A robot hand's thumb has to face its fingers, but the palm has only a flat plate to carry it. This piece sets the thumb's angle. Datum: the middle of the wrist's upper face, x across the hand, y toward its back, z up. Sizes in mm.

- Palm plate: its face lies at y = -22.8, with M2 threads at x = -11 and -4, z = 55 and 68. Beyond x = -21 the plate bends forward, by 1.1 at x = -35. Below z = 64 it ends at x = -19, and the room beside it is free.
- Thumb base: a flat face through (-31.9, -46.4, 90.6), the thumb lying toward (-0.549, -0.698, -0.459). M2 threads square to it at (-28.2, -38.1, 73.5), (-26.9, -26.7, 54.6) and (-21.2, -30.7, 53.9).
- The thumb is joined to this piece first, and both then go onto the plate from the front.
- Load: 10 N at the thumb's tip, (-65, -108, 173), in any direction.
- 20 a year.

The two faces are 46° apart, and their angle decides where the thumb meets the fingers. One milled block of 6061-T6 fixes it without any adjustment, and stress is no issue at this size.

A foot 20.5 × 21 mm and 3 thick lies on the plate, with four countersunk M2 screws from the front. The tip is 57.5 mm beside their middle, 85.2 in front of it and 111.5 above. The screws stand 7 mm apart across and 13 upright, so 10 N load the worst one with 852 / 14 = 61 N when they act sideways, 852 / 26 = 33 N upright, and 575 / 14 + 1115 / 26 + 10 / 4 = 86 N to the front or back. In the worst direction between these it is √(61² + 33² + 86²), about 110 N. Even a soft A2-50 screw yields only at 2.07 mm² × 210 MPa = 435 N.

The wedge rises from the foot to the thumb's face. The thumb's screws go in from behind, before the wedge is mounted. Because the back is slanted to them, their heads are sunk in 5 mm counterbores to 1.5 mm from the thumb's face, deep enough to bear all round. M2 × 6 cap screws then reach 4.5 mm into the thumb.

Beyond x = -21 the back is cut 1.4 mm free, which clears the bent plate. The head of one lower thumb screw stands 1.3 mm out of the back there, in the free room beside the plate.

The model, in CadQuery:

```python
"""Thumb seat."""

import cadquery as cq

# the thumb's seat
THUMB = (
    cq.Location((-44.5, -62.5, 80))
    * cq.Location((0, 0, 0), (1, 0, 0), 26)
    * cq.Location((0, 0, 0), (0, 1, 0), -11)
    * cq.Location((0, 0, 0), (0, 0, 1), 146)
)
MIDDLE_Y = 3.7
BASE_D = 46
CORE = 7.4
MOUNT_X, MOUNT_Z = 3.5, (-19.3, -41.2)
PLATE_T = 3.5
THUMB_GRIP = 1.5  # under the thumb's screws, whose heads lie deep enough in the wedge to bear all round
SEAT_GRIP = 3
CLEARANCE = 2.2  # M2
CAP_RECESS_D = 5
RECESS = 25
SINK_D, SINK_RISE = 5.8, 0.9  # the countersink's wide end, and its height out of the work

PLATE_Y = -BASE_D / 2 - PLATE_T
MOUNT_SCREWS = [(0, MOUNT_Z[0]), (-MOUNT_X, MOUNT_Z[1]), (MOUNT_X, MOUNT_Z[1])]
SEAT_SCREWS = [(x, z) for x in (-11, -4) for z in (55, 68)]


def block(x0, x1, y0, y1, z0, z1):
    return cq.Workplane(origin=(x0, y0, z0)).box(x1 - x0, y1 - y0, z1 - z0, centered=False)


def make_thumb_seat():
    """The wedge that sets the thumb's base against the fingers."""
    back = MIDDLE_Y + PLATE_Y
    wedge = (
        cq.Workplane("XZ", origin=(0, back, 0))
        .polyline([(-35, 77), (-20, 76), (-15, 50), (-25, 50), (-30, 55)])
        .close()
        .extrude(22)
        .cut(block(-40, 40, -BASE_D / 2, 40, -80, 20).val().moved(THUMB))
        .cut(block(-40, -CORE, -60, 40, -80, 20).val().moved(THUMB))
    )
    plate = (
        cq.Workplane("XZ", origin=(0, back, 0))
        .center(-10.75, 61.5)
        .rect(20.5, 21)
        .extrude(SEAT_GRIP)
        .edges("|Y")
        .fillet(2)
    )
    seat = wedge.union(plate).cut(block(-40, -21, back - 1.4, back, 40, 90))

    # Countersunk clearance holes for the seat's screws
    seat = (
        seat.copyWorkplane(cq.Workplane("XZ", origin=(0, back - SEAT_GRIP - SINK_RISE, 0)))
        .pushPoints(SEAT_SCREWS)
        .cskHole(CLEARANCE, SINK_D, 90, depth=SINK_RISE + SEAT_GRIP + 0.05)
    )

    # Counterbored clearance holes for the thumb's screws
    top = cq.Plane.named("XZ", origin=(0, -BASE_D / 2 - THUMB_GRIP - RECESS, 0))
    return (
        seat.copyWorkplane(cq.Workplane(cq.Plane(THUMB * cq.Location(top))))
        .pushPoints(MOUNT_SCREWS)
        .cboreHole(CLEARANCE, CAP_RECESS_D, RECESS, depth=RECESS + THUMB_GRIP + 0.05)
    )


result = make_thumb_seat()
```
